An 84 mm square motor body has an open groove in each corner, and needs a part 6 to 10 mm thick that closes them in front and joins the body to the front shield, concentric and tight against coolant. From the part's front face, the shield's spigot enters 4.5 deep, 73.95 across with its own O-ring, and four sleeves of 6.8 reach 5.5 deep on a 96 circle at 45 degrees; the body behind offers a 74 recess 4.7 deep, and a winding 65 across passes through the middle. Four ties press the joint with 12 kN in all, 9 N m of torque crosses it, and the yearly need is 1,500.

The ring must hand one centre line on from body to shield, so it carries a recess in front and a spigot behind. I cast it in A356 in a gravity die and turn both sides.

At 7.5 thick it leaves 2 behind the tips of the sleeves and 2.8 behind the floor of the 4.7 deep recess. The spigot is 73.95 across and 4.5 long, so it stops short of the body's recess floor and the flat faces take the clamping. Against the body, whose grooves are open, they have about 2,300 mm², which makes 12,000/2,300 = 5.2 MPa.

A groove of 71.6 diameter in the spigot squeezes a 1.5 O-ring to 1.2 in the 74 recess. The bore of 68 clears the winding by 1.5 all round. The outline follows the 84 square frame, and the sleeves get 7 mm holes, outside the seals.

CAD program (FreeCAD, mm):

```python
"""End ring. Closes the corner grooves and centres the front shield; the origin is in its front face."""

from math import cos, radians, sin
import FreeCAD as App
import Part
from FreeCAD import Vector

LEAD = 0.5  # lead-in chamfer of the recess and the spigot
FRAME_W, FRAME_CORNER_D, FRAME_EDGE_R = 84, 110, 3
RING_T = 7.5
CORNER_ANGLE = 45
TIE_PCD = 96
SLEEVE_NUT_HOLE_D = 7
REGISTER_D, REGISTER_PLAY, REGISTER_L, REGISTER_DEPTH, REGISTER_BORE = 74, 0.05, 4.5, 4.7, 68
ORING_GROOVE_D = 71.6
ORING_GROOVE_W = 2.15
ORING_LAND = 1


def polar(r, angle):
    return r * cos(radians(angle)), r * sin(radians(angle))


def circle_of(pcd, count, first):
    """Points evenly spaced on a pitch circle."""
    return [polar(pcd / 2, first + 360 * k / count) for k in range(count)]


TIE_POINTS = circle_of(TIE_PCD, 4, CORNER_ANGLE)


def section(*corners):
    """Half section of a round shape: corners are (diameter, z)."""
    points = [Vector(d / 2, 0, z) for d, z in corners]
    return Part.Face(Part.makePolygon(points + points[:1]))


def spigot(z, way):
    """Corners of a register's spigot with its O-ring groove, from its root at z to its tip."""
    d, groove_end = REGISTER_D - REGISTER_PLAY, ORING_LAND + ORING_GROOVE_W
    steps = [(d, 0), (d, ORING_LAND), (ORING_GROOVE_D, ORING_LAND), (ORING_GROOVE_D, groove_end), (d, groove_end),
             (d, REGISTER_L - LEAD), (d - 2 * LEAD, REGISTER_L)]
    return [(dia, z + way * along) for dia, along in steps]


def recess(z, way):
    """Corners of a register's recess, from its mouth at z to its floor."""
    return [(REGISTER_D + 2 * LEAD, z), (REGISTER_D, z + way * ORING_LAND), (REGISTER_D, z + way * REGISTER_DEPTH)]


def clipped_square(width, corner_d, edge_r, length):
    """Square bar with rounded-off corners, from z = -length to 0."""
    bar = Part.makeBox(width, width, length, Vector(-width / 2, -width / 2, -length))
    bar = bar.common(Part.makeCylinder(corner_d / 2, length, Vector(0, 0, -length)))
    upright = [e for e in bar.Edges if e.BoundBox.ZLength > length / 2]
    return bar.makeFillet(edge_r, upright)


def frame_outline(length):
    return clipped_square(FRAME_W, FRAME_CORNER_D, FRAME_EDGE_R, length)


ring = frame_outline(RING_T + REGISTER_L)
profile = section(*recess(0, -1), (REGISTER_BORE, -REGISTER_DEPTH), (REGISTER_BORE, -RING_T - REGISTER_L),
                  *spigot(-RING_T, -1)[::-1], (2 * FRAME_W, -RING_T), (2 * FRAME_W, 0))
ring = ring.common(profile.revolve(Vector(0, 0, 0), Vector(0, 0, 1), 360))
ring = ring.cut([Part.makeCylinder(SLEEVE_NUT_HOLE_D / 2, RING_T + 2, Vector(x, y, -RING_T - 1))
                 for x, y in TIE_POINTS])

result = ring
Part.show(result)
```
